Design the shaft that passes torque from a pressed-on wheel to the last wheel of a small gearbox, at a ratio of 4:1. Measured from its front end, it runs in two ball bearings of 6 × 13 × 5 mm at 0 to 5 and 36.5 to 41.5 mm, with inner rings 8.2 mm across; the pressed-on wheel, 8 mm bore and 8 mm wide, sits at 20.5 to 28.5 mm, and the last wheel (48 teeth, normal module 0.8, 12° left-hand, profile shift −0.35) lies at 7.6 to 19.6 mm, 24.54 mm away between axes. The worst torque is 2.2 N m at up to 67 rpm, in grease, and 6,000 shafts are made a year.

A 4:1 ratio against 48 teeth needs a 12-tooth pinion. Its root circle is only 8.4 mm across, too small to bore for a shaft, so the teeth are cut on the shaft itself. It is turned from 16MnCr5, hobbed and case-hardened, and the journals and wheel seat are ground.

A profile shift of +0.35 matches the wheel and thickens the roots. The tooth force is 2.2/0.00491 = 448 N; over 12 mm of face at module 0.8 that is 47 MPa, or about 140 MPa with a form factor of 3. The teeth run from 7.2 to 20.5 mm and overlap the wheel at both ends.

Both neighbours of the pinion, a 7.8 mm collar and the 8.03 mm wheel seat, are below the root circle, so the hob runs out freely. The pinion's rear end is the wheel's shoulder. The 7.8 mm collars touch only the bearings' inner rings.

The part in CadQuery (millimetres):

```python
"""Second countershaft."""

import math
import cadquery as cq


def tan(degrees):
    return math.tan(math.radians(degrees))


def polar(radius, degrees):
    return radius * math.cos(math.radians(degrees)), radius * math.sin(math.radians(degrees))


class Gear:
    """An involute gear of 20 degrees: normal module, helix (+ is right-handed), profile shift, face width, backlash."""

    def __init__(self, module, teeth, helix, shift, width, backlash):
        self.module = module
        self.teeth = teeth
        self.helix = helix
        self.shift = shift
        self.width = width
        self.backlash = backlash

    @property
    def pitch_r(self):
        return self.module * self.teeth / 2 / math.cos(math.radians(self.helix))

    @property
    def tip_r(self):
        return self.pitch_r + self.module * (1 + self.shift)

    @property
    def root_r(self):
        return self.pitch_r - self.module * (1.25 - self.shift)

    @property
    def twist(self):
        """Degrees that the teeth turn in one millimetre of face."""
        return math.degrees(tan(self.helix) / self.pitch_r)


WHEEL_2 = Gear(0.5, 55, 15, -0.35, 8, 0.03)
PINION_3 = Gear(0.8, 12, 12, 0.35, 13.3, 0.04)
PLATFORM_X = 13
BRACKET_X = 44.5
FIRST_BEARING, SECOND_BEARING = (4, 13, 5), (6, 13, 5)  # 624 and 686 at both ends of the countershafts
COUNTER_SEAT_L = FIRST_BEARING[2]  # the same for both
PRESS = 0.03
SMALL_BEARING_FIT = 0.004
LEAD_IN = 0.3
GEAR_FRONT = 15.2
WHEEL_2_X = GEAR_FRONT + PINION_3.width
WHEEL_2_BORE = 8
SECOND_COLLAR_D = 7.8


def turned(points):
    """A turned piece, from (radius, z) corners."""
    return cq.Workplane("XZ").polyline(points).close().revolve(360, (0, 0, 0), (0, 1, 0))


def stepped(steps, edge=LEAD_IN):
    """The (radius, z) outline of a shaft from its (diameter, z of the step's end) steps, with a chamfer on each outer corner."""
    points, start = [], 0
    sizes = [0, *(d for d, _ in steps), 0]
    for before, (d, end), after in zip(sizes, steps, sizes[2:]):
        first, last = (min(edge, max(d - other, 0) / 4) for other in (before, after))
        points += [(d / 2 - first, start), (d / 2, start + first), (d / 2, end - last), (d / 2 - last, end)]
        start = end
    return [p for p, q in zip(points, [(0, 0), *points]) if math.dist(p, q) > 1e-6]


def tooth_outline(gear, z=0.0):
    """The transverse section at z, with a tooth on +x."""
    pressure = math.atan(tan(20) / math.cos(math.radians(gear.helix)))
    base_r = gear.pitch_r * math.cos(pressure)
    involute = lambda angle: math.tan(angle) - angle
    at_base = (math.pi / 2 + 2 * gear.shift * tan(20)) / gear.teeth - gear.backlash / 2 / gear.pitch_r + involute(pressure)
    half = lambda r: math.degrees(at_base - involute(math.acos(min(base_r / r, 1))))
    foot_r, pitch = max(base_r, gear.root_r + 0.3 * gear.module), 360 / gear.teeth
    flank = [(r, half(r)) for r in (foot_r, 0.6 * foot_r + 0.4 * gear.tip_r, gear.tip_r)]
    root = (gear.root_r, min(half(foot_r) + math.degrees(0.1 * gear.module / gear.root_r), 0.45 * pitch))
    outline = cq.Workplane("XY", origin=(0, 0, z)).moveTo(*polar(root[0], -root[1]))
    for k in range(gear.teeth):
        rise, fall = ([polar(r, k * pitch + side * a) for r, a in (root, *flank)] for side in (-1, 1))
        if k:
            outline = outline.lineTo(*rise[0])
        outline = (
            outline.lineTo(*rise[1])
            .threePointArc(rise[2], rise[3])
            .threePointArc(polar(gear.tip_r, k * pitch), fall[3])
            .threePointArc(fall[2], fall[1])
            .lineTo(*fall[0])
        )
    return outline.close()


def teeth(gear, z=0.0):
    """The toothed cylinder from z upward."""
    return tooth_outline(gear, z).twistExtrude(gear.width, gear.twist * gear.width)


def from_start(start, steps):
    return [(d, end - start) for d, end in steps]


COUNTER_X = PLATFORM_X - COUNTER_SEAT_L
SECOND_STEPS = from_start(COUNTER_X, [
    (SECOND_BEARING[0] + SMALL_BEARING_FIT, PLATFORM_X), (SECOND_COLLAR_D, GEAR_FRONT), (2 * PINION_3.tip_r, WHEEL_2_X), (WHEEL_2_BORE + PRESS, WHEEL_2_X + WHEEL_2.width),
    (SECOND_COLLAR_D, BRACKET_X), (SECOND_BEARING[0] + SMALL_BEARING_FIT, BRACKET_X + COUNTER_SEAT_L)])


def blank(gear, z=0.0, edge=LEAD_IN):
    """A gear's blank; it passes the tips, so that only its chamfers cut the teeth."""
    r, top = gear.tip_r, z + gear.width
    return turned([(r - edge, z), (r + 0.1, z + edge + 0.1), (r + 0.1, top - edge - 0.1), (r - edge, top), (0, top), (0, z)])


gear = PINION_3
z = GEAR_FRONT - COUNTER_X

outline = stepped(SECOND_STEPS)
before, behind = [p for p in outline if p[1] < z + 1e-6][:-1], [p for p in outline if p[1] > z + gear.width - 1e-6][1:]
shaft = teeth(gear, z).intersect(blank(gear, z))
for points in (before, behind):
    shaft = shaft.union(turned([(0, points[0][1]), *points, (0, points[-1][1])]))

result = shaft
```
